- Shows the minutes on a clock's off-white ring dial, read from across a room; traditional pierced style.
- Datum: the hands' axis, at the dial's face.
- The minute track runs from 48 to 50 mm radius. A bezel closes in at 55 mm.
- Arbor: 2.46 mm in diameter, with two flats 1.65 mm apart and 0.4 mm long that start 3 mm in front of the dial. A 5.4 mm round nut clamps the hand there.
- The hour hand's front face is 1.9 mm in front of the dial and must be cleared.
- The owner sets the time by pushing this hand with a finger. Its drive slips at 0.8 N mm, and the hand's own weight must stay well below that.
- 10,000 a year, indoors.

A finger pushes this hand, so it should spring back rather than stay bent. I blank and pierce it from 0.5 mm spring steel strip, which covers the full length of the arbor's flats, and blacken it to stand out on the pale dial.

It reaches 49.3 mm, inside the minute track and well short of the bezel. Flat throughout, it clears the hour hand by 1.1 mm. The hole is 1.8 mm across its flats, so the hand drops on easily; the nut takes up the play. The 8.2 mm hub shows as a ring round the nut.

Two open ovals give the pierced look. Their rims are about 1 mm wide, twice the strip's thickness, which suits the punches. The hand weighs under 1 g, and even at 25 mm from the axis that is 0.25 N mm, well below the slip.

CAD program (FreeCAD, mm):

```python
"""Minute hand, pointing along +y from the hands' axis; z = 0 is its back, 3 mm in front of the dial's face."""

import math

import FreeCAD as App
import Part
from FreeCAD import Vector

HAND_T = 0.5
HUB_D = 8.2
CANNON_SEAT = 2.5
FLATS = 1.65


def blade(half):
    """A symmetric outline, from (half width, height) pairs."""
    return [*half, *[(-x, y) for x, y in half[::-1]]]


def plate(wire):
    """The hand's thickness of a closed outline."""
    return Part.Face(wire).extrude(Vector(0, 0, HAND_T))


def oval(y, across, along, start=0):
    """An upright ellipse, from its half axes; start is the angle of its seam, counterclockwise from +y."""
    ellipse = Part.Ellipse(Vector(0, y + along, 0), Vector(-across, y, 0), Vector(0, y, 0))
    return plate(Part.Wire([ellipse.toShape(start, start + 2 * math.pi)]))


hand = Part.makeCylinder(HUB_D / 2, HAND_T)

for outline in (
    blade([(0.7, 3.5), (1.2, 5.8), (0.8, 7), (1.8, 9), (1.6, 18), (1.2, 20.5), (0.8, 28), (1.45, 29.3), (1.45, 30.3), (0.9, 32.2),
           (1.7, 33.4), (0.7, 36), (0.45, 49.3)]),
    [(1, 15), (3.6, 14), (3.5, 17.2), (1, 17.6)],
    [(-1, 17), (-1, 20.5), (-2.9, 19.2)],
):
    points = [Vector(x, y, 0) for x, y in outline]
    hand = hand.fuse(plate(Part.makePolygon(points + points[:1])))

for y, across, along, dot_x, dot in ((12.5, 4, 4.4, -1.5, 1.5), (24, 3, 4.4, 1.2, 1.15)):
    # the opening's seam lies under the dot
    seam = math.pi / 2 if dot_x < 0 else 3 * math.pi / 2
    hand = hand.fuse(oval(y, across, along)).removeSplitter()
    hand = hand.cut(oval(y, across - 1, along - 1.1, seam))
    hand = hand.fuse(Part.makeCylinder(dot, HAND_T, Vector(dot_x * 1.2, y, 0)))

seat = Part.makeCylinder(CANNON_SEAT / 2 + 0.06, HAND_T).common(
    Part.makeBox(FLATS + 0.15, HUB_D, HAND_T, Vector(-(FLATS + 0.15) / 2, -HUB_D / 2, 0))
)

result = hand.removeSplitter().cut(seat)
Part.show(result)
```
